Both stages of a planetary reducer run in this fixed internal gear. Zero is a shoulder in the aluminium housing; plus is toward the output. The housing bore is 70 mm behind the shoulder and 68 mm ahead of it. A bearing ring of 64.5 mm bore begins at +18.5, and a rotating shoulder lies at +23.5. Another part's face lies at −12.2.

This gear and its planets are module 0.6, 20°, shift −0.3. Three planets of 30 teeth run on a 19.8 mm radius from +8.4 to +21.4. Three of 42 teeth run on a 16.2 mm radius from −10.6 to −2.6; their carrier has a single ball bearing, on which it can tilt slightly.

Four 3 mm dowels come through the housing at −6, at 45° and every 90°, and reach 2.8 mm inward of the 70 mm bore. They carry 60.8 N m. Planets run out slightly, and the load should still spread over all three. Backlash is critical. 2,000 a year.

Both planet sets fit one internal gear: 2 x 19.8 / 0.6 + 30 and 2 x 16.2 / 0.6 + 42 both give 96 teeth. One broach therefore cuts the whole 33.5 mm length.

The blank is quenched and tempered 42CrMo4 tube, turned, then nitrided after broaching, which distorts a thin ring less than quenching.

Ahead of the shoulder the outside is 62 mm, which leaves a 1.6 mm wall over the tooth roots. It can give a little, so the 30-tooth planets share the load, and it clears the 64.5 mm bearing ring. Behind, a ground collar of 69.99 mm, 12 mm long, centres the gear and stops at the shoulder. The 42-tooth planets run inside this collar, where the wall is 5.6 mm and hardly gives; they share the load only as far as their carrier tilts on its one bearing.

Each dowel carries 434 N, or 52 MPa on 2.8 mm of steel. The holes are blind and end 1.2 mm short of the tooth roots, so chips and grease cannot pass. They are reamed together with the housing, so the collar's outside and its pilot holes, but not the teeth within, are masked from nitriding and stay soft enough for the reamer.

CAD program (FreeCAD, mm):

```python
"""Ring gear. Here z = 0 is its output end, 21.5 ahead of the brief's shoulder; RING_Z, RING_SEAT_Z and RING_DOWEL_Z count from the housing's mounting face, 15 ahead of that shoulder."""

import math
import FreeCAD as App
import Part
from FreeCAD import Vector

LEAD_IN = 0.3
EDGE = 0.5
LOCATE = 0.01  # off a ground register that centres the gears
PRESS = 0.02  # on a pressed pin
REAM_STOCK, REAM_ROOM = 0.2, 0.6  # on the diameter, and under the reamer
DRILL_POINT = 0.3  # height of a 118 degree point over its diameter
MODULE, PRESSURE_ANGLE, SHIFT = 0.6, 20, 0.3
THINNING = 0.004  # off each finished tooth; with the play of the planets' needle bearings, 2.8 arcmin of backlash at the reducer's output
RING_TEETH = 96
RING_TIP_D = MODULE * (RING_TEETH - 2 * SHIFT - 1.6)  # short teeth clear the planets' fillets
RING_ROOT_D = MODULE * (RING_TEETH - 2 * SHIFT + 2.5)
RING_SEAT_D = 70
RING_SEAT_Z = -15
CORNERS = (45, 135, 225, 315)
RING_Z, RING_L, RING_WALL_D = 6.5, 33.5, 62
RING_DOWEL = 3
RING_DOWEL_Z = -21
RING_DOWEL_DEPTH = 3
RING_DOWEL_HOLE = RING_DOWEL - PRESS  # tight on every m6 dowel, also when hot: the fit alone keeps the dowel in and the grease behind it, and adds no backlash
RING_OUT = [(RING_WALL_D, 0, LEAD_IN), (RING_WALL_D, RING_SEAT_Z - RING_Z, EDGE), (RING_SEAT_D - LOCATE, RING_SEAT_Z - RING_Z, EDGE), (RING_SEAT_D - LOCATE, -RING_L, LEAD_IN)]
RING_BORE = RING_TIP_D - 0.2  # the broach finishes the tips
RING_IN = [(RING_BORE, 0, LEAD_IN), (RING_BORE, -RING_L, LEAD_IN)]


def polar(radius, angle, z=0):
    return Vector(radius * math.cos(math.radians(angle)), radius * math.sin(math.radians(angle)), z)


def chamfered(outside, inside):
    """Both contours as (diameter, z), front to rear, with their chamfers cut."""
    loop, corners = outside + inside[::-1], []
    for k, (d, z, *size) in enumerate(loop):
        here = Vector(d / 2, 0, z)
        ways = [(Vector(p[0] / 2, 0, p[1]) - here).normalize() for p in (loop[k - 1], loop[(k + 1) % len(loop)])] if size else []
        corners.append([(d + 2 * way.x * size[0], z + way.z * size[0]) for way in ways] or [(d, z)])
    return sum(corners[:len(outside)], []), sum(corners[len(outside):], [])[::-1]


def half_section(outside, inside):
    """The face that a turned piece is revolved from."""
    outer, inner = chamfered(outside, inside)
    points = [Vector(d / 2, 0, z) for d, z in outer + inner[::-1]]
    return Part.Face(Part.makePolygon(points + points[:1]))


def revolved(face):
    return face.revolve(Vector(0, 0, 0), Vector(0, 0, 1), 360)


def pilot_drill(d):
    return round(d - REAM_STOCK, 1)


def bored(d, depth):
    """A reamed blind hole down from z = 0 with a chamfer at its mouth; it ends in its pilot drill."""
    pilot, deep = pilot_drill(d), depth + REAM_ROOM
    end = [(d, -depth), (pilot, -depth), (pilot, -deep), (0, -deep - DRILL_POINT * pilot)]
    return revolved(half_section([(d + 2 * LEAD_IN, 0), (d, -LEAD_IN), *end], [(0, 0)]))


def from_outside(d, angle, z):
    """Holes with this placement run from that diameter toward the centreline."""
    return App.Placement(polar(d / 2, angle, z), App.Rotation(Vector(0, 0, 1), polar(1, angle)))


def flank(teeth, shift, thinning, radius):
    """Half the angle that an involute tooth takes up at that radius."""
    alpha = math.radians(PRESSURE_ANGLE)
    roll = math.acos(min(MODULE * teeth / 2 * math.cos(alpha) / radius, 1))
    return math.degrees((math.pi / 2 + 2 * shift * math.tan(alpha) - thinning / MODULE) / teeth + math.tan(alpha) - alpha - math.tan(roll) + roll)


def ring_flanks(steps):
    """The flanks of the ring gear in turn, each as points on its involute; a tooth stands on +x."""
    radii = [(RING_TIP_D + (RING_ROOT_D - RING_TIP_D) * k / steps) / 2 for k in range(steps + 1)]
    return [[polar(r, 360 / RING_TEETH * (k + 0.5) + side * flank(RING_TEETH, -SHIFT, -THINNING, r)) for r in radii[::-side]] for k in range(RING_TEETH) for side in (-1, 1)]


flanks = ring_flanks(2)
edges = []
for k in range(RING_TEETH):
    near, far = flanks[2 * k:2 * k + 2]
    following = flanks[(2 * k + 2) % len(flanks)]
    tip = polar(RING_TIP_D / 2, 360 / RING_TEETH * (k + 1))
    edges += [
        Part.Arc(*near).toShape(),
        Part.LineSegment(near[-1], far[0]).toShape(),
        Part.Arc(*far).toShape(),
        Part.Arc(far[-1], tip, following[0]).toShape(),
    ]
toothed_bore = Part.Face(Part.Wire(edges)).extrude(Vector(0, 0, -RING_L))

ring = revolved(half_section(RING_OUT, RING_IN))
ring = ring.rotated(Vector(0, 0, 0), Vector(0, 0, 1), 180 / RING_TEETH)  # the seam falls in a tooth gap
hole = bored(RING_DOWEL_HOLE, RING_DOWEL_DEPTH)
for a in CORNERS:
    ring = ring.cut(hole.transformed(from_outside(RING_SEAT_D, a, RING_DOWEL_Z - RING_Z).toMatrix()))
ring = ring.cut(toothed_bore)

result = ring
Part.show(result)
```
